The right wing of a small delivery drone ends in an open section at X 672 mm from the centre line, and needs a closing piece that loses little to the tip vortex without reaching beyond X 835. That section has its chord from Y 208 to 350, rises 10.5 mm and falls 8 mm from the chord line, and has a 0.8 mm skin; inside it, the first 12 mm are free ahead of Y 300. The piece carries about 6 N of air load in a 3 g pull-up, gets knocked in handling, and is needed 30 times a year.

Extra span would cut the vortex loss, but the width is limited, so I turn the tip upward. It starts level with the wing, curves up to 78° and ends 61 mm higher at about X 834. On the way the chord shrinks from 142 to 7 mm.

Such a double curve suits sintering in PA12, which needs no mould for 30 pieces. The wall is 0.8 mm, like the wing's. The last 11 mm are solid, because the section is too thin there to be worth hollowing, and this is also the corner that gets knocked.

A spigot reaches 12 mm into the wing and is bonded with a gap of 0.15 mm. 6 N at about 75 mm from the joint is only 0.45 N m, so glue alone holds it. The spigot is open at its end, and the powder is blown out through it.

CAD program (CadQuery, mm):

```python
"""Right wing tip."""

import math
from functools import cache
import cadquery as cq

GLUE = 0.15  # bond line
SKIN = 0.8  # wall of the sintered wing and tail
EDGE = 0.5  # half the thickness of their trailing edges
CROWN = 1.5 * math.sqrt(3)  # makes an airfoil's crest its stated height
LEAN = 0.07  # draft at the leading edge
FAR = 900  # beyond everything
BODY_ROWS = [(0, -290, 470, 128, 65), (30, -280, 448, 124, 64), (60, -253, 398, 111, 60), (90, -212, 343, 91, 53), (120, -164, 296, 67, 43), (150, -117, 259, 49, 34),
             (180, -75, 232, 37, 28), (210, -41, 214, 29, 24), (241, -17, 204, 22, 19), (272, -5, 200, 17, 15), (302, 0, 198, 15, 13)]
PANEL_X = 302
TIP_ROWS = [(672, -10, 0, 208, 350, 10.5, 8), (713, -11, 1, 230, 366, 10, 7.5), (753, -11.5, 7, 250, 379, 9, 7), (786, -6, 22, 269, 388, 7.5, 6), (810, 7, 42, 287, 394, 6, 4.5),
            (825, 24, 60, 308, 397, 4.5, 3.5), (832, 40, 72, 340, 396, 3, 2.5), (833, 51, 78, 388, 395, 0.8, 0.8)]
TIP_X = TIP_ROWS[0][0]
SPIGOT = 12
AILERON_YS = (150, 312)


def block(x0, x1, y0, y1, z0, z1):
    return cq.Workplane("XY", origin=(x0, y0, z0)).box(x1 - x0, y1 - y0, z1 - z0, centered=False)


def steps(a, b, count):
    return [a + (b - a) * k / count for k in range(count + 1)]


def solve(f, a, b):
    """Where f, which is negative at a and positive at b, is zero."""
    for _ in range(36):
        a, b = ((a + b) / 2, b) if f((a + b) / 2) < 0 else (a, (a + b) / 2)
    return (a + b) / 2


def faired(rows):
    """A cubic spline through rows, as a function of their first column."""
    s, bend = [r[0] for r in rows], [[0.0] * len(r) for r in rows]
    for _ in range(40):
        for k in range(1, len(rows) - 1):
            p, q = s[k] - s[k - 1], s[k + 1] - s[k]
            bend[k] = [(6 * ((c - b) / q - (b - a) / p) - p * u - q * v) / (2 * (p + q)) for a, b, c, u, v in zip(*rows[k - 1:k + 2], bend[k - 1], bend[k + 1])]

    def row(x):
        k = min(max(sum(v <= x for v in s) - 1, 0), len(s) - 2)
        h = s[k + 1] - s[k]
        t = (x - s[k]) / h
        return [a + (b - a) * t - h * h * t * (1 - t) * ((2 - t) * u + (1 + t) * v) / 6 for a, b, u, v in zip(rows[k], rows[k + 1], bend[k], bend[k + 1])][1:]
    return row


panel_row = faired([(PANEL_X, 0, *BODY_ROWS[-1][1:]), (TIP_X, TIP_ROWS[0][1], *TIP_ROWS[0][3:])])
tip_row = faired([(30 * k, *r) for k, r in enumerate(TIP_ROWS)])


def across(x, z=0.0, cant=0.0):
    return cq.Plane(origin=(x, 0, z), xDir=(0, 1, 0), normal=(math.cos(math.radians(cant)), 0, math.sin(math.radians(cant))))


@cache
def panel(x):
    return *panel_row(x)[1:], EDGE, across(x, panel_row(x)[0])


@cache
def wing_tip(s):
    return *tip_row(s)[3:], EDGE, across(*tip_row(s)[:3])


def airfoil(surface, s, side, t, inset=0.0):
    """The point t (0 at the leading edge, 1 at the trailing edge) of the upper (1) or lower (-1) skin, inset square to it: y and distance from the chord."""
    def point(s, t):
        front, rear, up, down, edge, _ = surface(s)
        high = CROWN * (up if side > 0 else down)
        return complex(front + (rear - front) * t * t + LEAN * high * t * (1 - t) ** 2, high * t * (1 - t * t) + edge * t * t)
    p = point(s, t)
    if inset:
        along, out = point(s, t + 1e-5) - p, point(s + 0.5, t) - point(s - 0.5, t)
        inward = -1j * along / abs(along)
        p += inward * inset * math.hypot(1, (out * inward.conjugate()).real)
    return p.real, p.imag


def half_section(surface, s, side, inset=0.0, least=0.0):
    """Points along one skin of a section, from front to rear, as far as it stays the least distance from the chord."""
    high = lambda t: airfoil(surface, s, side, t, inset)[1] - least
    a, b = (solve(high, 0, 0.57), solve(high, 1.02, 0.57)) if inset > 0 else (0, 1)
    points = [airfoil(surface, s, side, t, inset) for t in steps(a, b, 12)]
    if inset > 0:
        points[0], points[-1] = (points[0][0], least), (points[-1][0], least)
    return [(y, side * z) for y, z in points]


def profile(surface, s, inset):
    least = 0.3 * (inset > 0)
    upper = half_section(surface, s, 1, inset, least)
    lower = half_section(surface, s, -1, inset, least)
    return (
        cq.Workplane(surface(s)[5])
        .spline(upper, parameters=range(13))
        .lineTo(*lower[-1])
        .spline(lower[::-1], parameters=range(13))
        .close()
        .val()
    )


def lofted(surface, a, b, count, inset=0.0):
    """A lifting surface between two stations; with an inset, the room inside it."""
    return cq.Workplane(obj=cq.Solid.makeLoft([profile(surface, s, inset) for s in steps(a, b, count)]))


def on_chord(x, share):
    """A point in the wing panel, at this share of its chord."""
    z, front, rear = panel_row(x)[:3]
    return cq.Vector(x, front + (rear - front) * share, z)


SWEEP = (on_chord(TIP_X, 0) - on_chord(PANEL_X, 0)).normalized()  # along the leading edge
HINGE_ROOT, HINGE_TIP = (cq.Vector(x, y, panel_row(x)[0] + 0.8) for x, y in zip((PANEL_X, TIP_X), AILERON_YS))
SPAN = (HINGE_TIP - HINGE_ROOT).normalized()


def spigot(x, inset, over):
    """Reaches inboard from a joint in the wing, ahead of the aileron, and is pushed home along the leading edge."""
    hinge = HINGE_ROOT.y + SPAN.y / SPAN.x * (x - SPIGOT - PANEL_X)
    plug = cq.Solid.extrudeLinear(profile(panel, x + over, inset), [], SWEEP * (-(SPIGOT + 2 * over) / SWEEP.x))
    return cq.Workplane(obj=plug).intersect(block(x - SPIGOT - over + 1.2, FAR, -FAR, hinge - 6 - inset, -FAR, FAR))


def make_right_wing_tip():
    return (
        lofted(wing_tip, 0, 210, 14)
        .cut(lofted(wing_tip, 1.4, 180, 13, SKIN))
        .union(spigot(TIP_X, SKIN + GLUE, 1.2))
        .cut(spigot(TIP_X, 2 * SKIN + GLUE, 4))
    )


result = make_right_wing_tip()
```
